At the top of a servo motor sits a detachable cable plug. This is its body: it holds the contacts and presses them, sealed, on the socket.

Datum: centre of the socket's flat top, 20.4 long and 29.6 wide; x to the rear, z up.

- Contact insert: 9.12 mm round with one flat to the rear, axis at x = 1.5, up to z = 6.3, potted in. Ahead of x = 2.2 its top slopes down at 32°, to z = 3.0 at the front, and the lead's crimp ring lies between this slope and the cap.
- O-ring in the socket, 9 x 1.5, round the insert; it needs a flat face.
- Lead: 5 mm, leaving up and forward, 32° off upright, with a crimp ring 7 x 2 at about x = -0.7.
- Cap: a 3 mm plate at 32°, its underside rising from z = 1.1 at x = -10 to x = 4.3. It is 18 wide ahead of x = -4.4 and 25 behind. At each screw a level pad, 5.8 mm round, stands out below it, down to z = 6.4.
- Two M2 screws at x = -1.5, y = ±8 run through cap and body into the socket.

IP65, 100,000 a year.

The cap's slope gives the body its wedge shape: 20 x 25 mm, 10.4 mm high at the rear, with a sloping bed for the plate. PBT-GF30 V0 is moulded in a plain two-plate tool, so everything draws upright.

A keyed well of 9.2 mm takes the insert, and its flat sets the contacts' angle. The underside round it stays flat for the O-ring. Above the well a pocket 7.3 mm square, from z = 2.9 up, gives the crimp ring its place and lets the lead out.

In front, two rounded cheeks flank the cap's narrow part with a seam drawn 0.2 mm wide at z = 0; the draft of both parts makes it 0.24 mm at the bed's front edge and 0.48 mm at the cheeks' highest point. Level half-round seats are sunk in the bed behind both screws' axes; the cap's pads stand on them, so that the clamping force cannot push the cap down the slope.

Behind the screws the block would be thick, so two pockets are cored from below.

The model, in build123d:

```python
"""Encoder plug body."""

import math
from build123d import *

DRAFT = 1
WELL_X = 1.5
WELL_D = 9.2
INSERT_FLAT = 0.7
PLUG_L, PLUG_W, PLUG_FRONT_H, PLUG_REAR_H, PLUG_CHAMFER = 20, 25, 4.6, 10.4, (2.5, 2)
SLOPE = 32
CAP_T = 3
TONGUE_W = 18
CHEEK_L = 5.4
CHEEK_R = 2
SEAM = 0.2
PLUG_SCREW_POINTS = [(-1.5, -8), (-1.5, 8)]
CAP_PAD_D = 6
PLUG_HOLE_RADII = (1.25, 1.15)
RING_POCKET = 7.3
RING_POCKET_X = -0.7
RING_POCKET_Z = 2.9
HOOD_WALL = 1.6
ON_FLOOR = (Align.CENTER, Align.CENTER, Align.MIN)


def tan(degrees):
    return math.tan(math.radians(degrees))


def outline(points, plane=Plane.XZ):
    """A closed polygon; on XZ its points are (x, z)."""
    with BuildSketch(plane) as sketch:
        with BuildLine():
            Polyline(*points, close=True)
        make_face()
    return sketch.sketch


def keyed(d, z):
    """A circle on the connector's axis, with one flat toward the rear."""
    with BuildSketch(Plane((WELL_X, 0, z))) as section:
        Circle(d / 2)
        with Locations((d / 2 - INSERT_FLAT, 0)):
            Rectangle(d, d, align=(Align.MIN, Align.CENTER), mode=Mode.SUBTRACT)
    return section.sketch


PLUG_FRONT = -PLUG_L / 2
CAP_DROP = CAP_T / math.cos(math.radians(SLOPE))  # the cap's thickness, measured upright


def slope_at(x, drop=0):
    """A point on the plug's sloping top, or so far below it."""
    return x, PLUG_FRONT_H - drop + (x - PLUG_FRONT) * tan(SLOPE)


CAP_PAD_Z = slope_at(PLUG_SCREW_POINTS[0][0], CAP_DROP)[1]


def cap_plan(seam=0):
    """The cap seen from above: a tongue between the body's two rounded cheeks, and two wings behind them."""
    wing, tongue = PLUG_FRONT + CHEEK_L + SEAM - seam, TONGUE_W / 2 + seam
    half = [(PLUG_FRONT - 10 * seam, tongue), (wing, tongue), (wing, PLUG_W / 2 + seam), (PLUG_L, PLUG_W / 2 + seam)]
    with BuildSketch() as plan:
        add(outline([*[(x, -y) for x, y in half], *half[::-1]], Plane.XY))
        fillet([v for v in plan.vertices() if abs(v.X - wing) + abs(abs(v.Y) - tongue) < 0.01], CHEEK_R - seam)
    return plan.sketch


def plug_hollow():
    """The well for the contact insert, and two cored pockets behind the screws."""
    with BuildPart() as hollow:
        extrude(keyed(WELL_D, 0), amount=PLUG_REAR_H, taper=DRAFT)
        for y in (-8.3, 8.3):
            for z in (0, PLUG_REAR_H):
                with BuildSketch(Plane((5.5, y, z))):
                    RectangleRounded(5.8 - 2 * z * tan(DRAFT), 5 - 2 * z * tan(DRAFT), 0.8)
            loft(ruled=True)
        roof = PLUG_REAR_H - HOOD_WALL - 0.8
        start = PLUG_FRONT + (roof - PLUG_FRONT_H + CAP_DROP + HOOD_WALL) / tan(SLOPE)
        extrude(outline([(-5, 0), (PLUG_L, 0), (PLUG_L, roof), (start, roof), slope_at(-5, CAP_DROP + HOOD_WALL)]), amount=PLUG_W, both=True, mode=Mode.INTERSECT)
    return hollow.part


rear, cheek = PLUG_L / 2, PLUG_FRONT + CHEEK_L + 1
ridge = PLUG_FRONT + (PLUG_REAR_H - PLUG_FRONT_H + CAP_DROP) / tan(SLOPE)
with BuildPart() as body:
    extrude(outline([(PLUG_FRONT, 0), (rear, 0), (rear, PLUG_REAR_H - PLUG_CHAMFER[1]), (rear - PLUG_CHAMFER[0], PLUG_REAR_H), (ridge, PLUG_REAR_H),
                     slope_at(cheek, CAP_DROP), slope_at(cheek), slope_at(PLUG_FRONT)]), amount=PLUG_W, both=True)
    with BuildSketch():
        RectangleRounded(PLUG_L, PLUG_W, 0.6)
    extrude(amount=PLUG_REAR_H, taper=DRAFT, mode=Mode.INTERSECT)
    with BuildPart(mode=Mode.SUBTRACT):  # the cap's bed
        extrude(cap_plan(SEAM), amount=PLUG_REAR_H, dir=(0, 0, 1), taper=-DRAFT)
        extrude(outline([slope_at(PLUG_FRONT - 1, CAP_DROP), slope_at(cheek + 1, CAP_DROP), (cheek + 1, PLUG_REAR_H), (PLUG_FRONT - 1, PLUG_REAR_H)]), amount=PLUG_W, both=True, mode=Mode.INTERSECT)
    with Locations(*[(x, y, CAP_PAD_Z) for x, y in PLUG_SCREW_POINTS]):
        Cone(CAP_PAD_D / 2 + 0.05, CAP_PAD_D / 2 + 0.25, 4, align=ON_FLOOR, mode=Mode.SUBTRACT)
    with Locations(*PLUG_SCREW_POINTS):
        Cone(*PLUG_HOLE_RADII, CAP_PAD_Z, align=ON_FLOOR, mode=Mode.SUBTRACT)
    add(plug_hollow(), mode=Mode.SUBTRACT)
    with BuildSketch(Plane((RING_POCKET_X, 0, RING_POCKET_Z))):  # the pocket of the lead's crimp ring
        RectangleRounded(RING_POCKET, RING_POCKET, 2.5)
    extrude(amount=PLUG_REAR_H, taper=-DRAFT, mode=Mode.SUBTRACT)

result = body.part
```
